The rider of a small tracked vehicle stands on the lid of its body, a box 510 mm wide and 452 mm long that holds the batteries and motors. Two upright plates inside carry it, each 4 mm thick, with their inner faces 50 mm either side of the centreline; the box's walls end 3.9 mm lower, under a foam seal. Hinges are welded on at the front, and two M8 screws enter the rear wall 180 mm either side of the centre, 21 mm below the lid's top. A handlebar column and a seat post stand on it, 146 mm ahead of and 139 mm behind the box's middle, each on two M10 bolts 116 mm apart; leads come down inside the column. A bar welded underneath spreads their load. A shoe may press with 1,200 N at 160 mm from the centreline. Rain must stay out. Forty a year.

Outside the two plates the lid is a shelf, so the shoe decides its thickness. Its load stands 106 mm beyond the plate and bends the steel with 127 N m. A shoe is long enough to spread that over some 370 mm of the lid's length, which gives about 129 MPa in 4 mm S235; 3 mm would see 229, close to yield. The real spread is to be tested.

The piece is one laser-cut sheet with a single bend: a 30 mm lip at the rear that covers the joint and takes the two screws from behind, where they are easy to reach. The lip stands 0.2 mm off the wall, to leave room for paint. The sides overhang the box by 3 mm, so water drips clear of the seal, and the front corners are rounded by as much. Four 11 mm holes take the bolts of column and post, and a 24 mm hole between the front pair lets the leads through.

The part in FreeCAD (millimetres):

```python
"""Lid. It lies on its top face, with the rear lip up."""

import math

import FreeCAD as App
import Part
from FreeCAD import Vector

SIDES = (1, -1)  # the rider's right (+x, as the lid lies upside down), then the left; the front is at -y
CLEAR = {3: 3.4, 4: 4.5, 5: 5.5, 6: 6.6, 8: 9, 10: 11, 12: 13.5}  # clearance holes
BOX_W = 510
BOX_L = 452
RIM_Z = 414
FRONT_Y, REAR_Y = -BOX_L / 2, BOX_L / 2
LID_T, LID_OVER, LID_LIP, LID_R, LID_FRONT = 4, 3, 30, 4, FRONT_Y + 0.5
LID_GAP = 0.2  # room for the coat between lip and rear wall; the hinges are welded with the lid screwed shut
LID_Z = RIM_Z + LID_T
LID_SCREW_X, LID_SCREW_Z = 180, 397
FOOT_BOLTS = 116
CABLE_HOLE = 24
COLUMN_Y = -146
POST_Y = 139


def channel_section(x, y0, y1, leg, t, radius):
    """A sheet that lies on z = 0 from y0 to y1 and is bent up at y1 to the height leg."""
    yc, zc = y1 - t - radius, t + radius  # centre of the bend

    def bend(r):
        k = r * math.sqrt(0.5)
        return Part.Arc(Vector(x, yc, zc - r), Vector(x, yc + k, zc - k), Vector(x, yc + r, zc)).toShape()

    outer = Part.makePolygon([Vector(x, y1, zc), Vector(x, y1, leg), Vector(x, y1 - t, leg), Vector(x, y1 - t, zc)])
    flat = Part.makePolygon([Vector(x, yc, t), Vector(x, y0, t), Vector(x, y0, 0), Vector(x, yc, 0)])
    edges = [bend(radius + t)] + outer.Edges + [bend(radius)] + flat.Edges
    return Part.Face(Part.Wire(edges))


FOOT_HOLES = [(0, y + k * FOOT_BOLTS / 2) for y in (COLUMN_Y, POST_Y) for k in (-1, 1)]

back = REAR_Y + LID_GAP + LID_T
half_w = BOX_W / 2 + LID_OVER
part = channel_section(-half_w, LID_FRONT, back, LID_LIP, LID_T, LID_R).extrude(Vector(2 * half_w, 0, 0))
front_corners = [
    e for e in part.Edges
    if abs(e.CenterOfMass.y - LID_FRONT) < 1e-3 and abs(e.Length - LID_T) < 1e-3
]
part = part.makeFillet(LID_OVER, front_corners)

holes = []
for points, d in ((FOOT_HOLES, CLEAR[10]), ([(0, COLUMN_Y)], CABLE_HOLE)):
    holes += [Part.makeCylinder(d / 2, LID_T, Vector(x, y, 0)) for x, y in points]
for side in SIDES:
    pos = Vector(side * LID_SCREW_X, back, LID_Z - LID_SCREW_Z)
    holes.append(Part.makeCylinder(CLEAR[8] / 2, LID_T, pos, Vector(0, -1, 0)))

result = part.cut(holes)
Part.show(result)
```
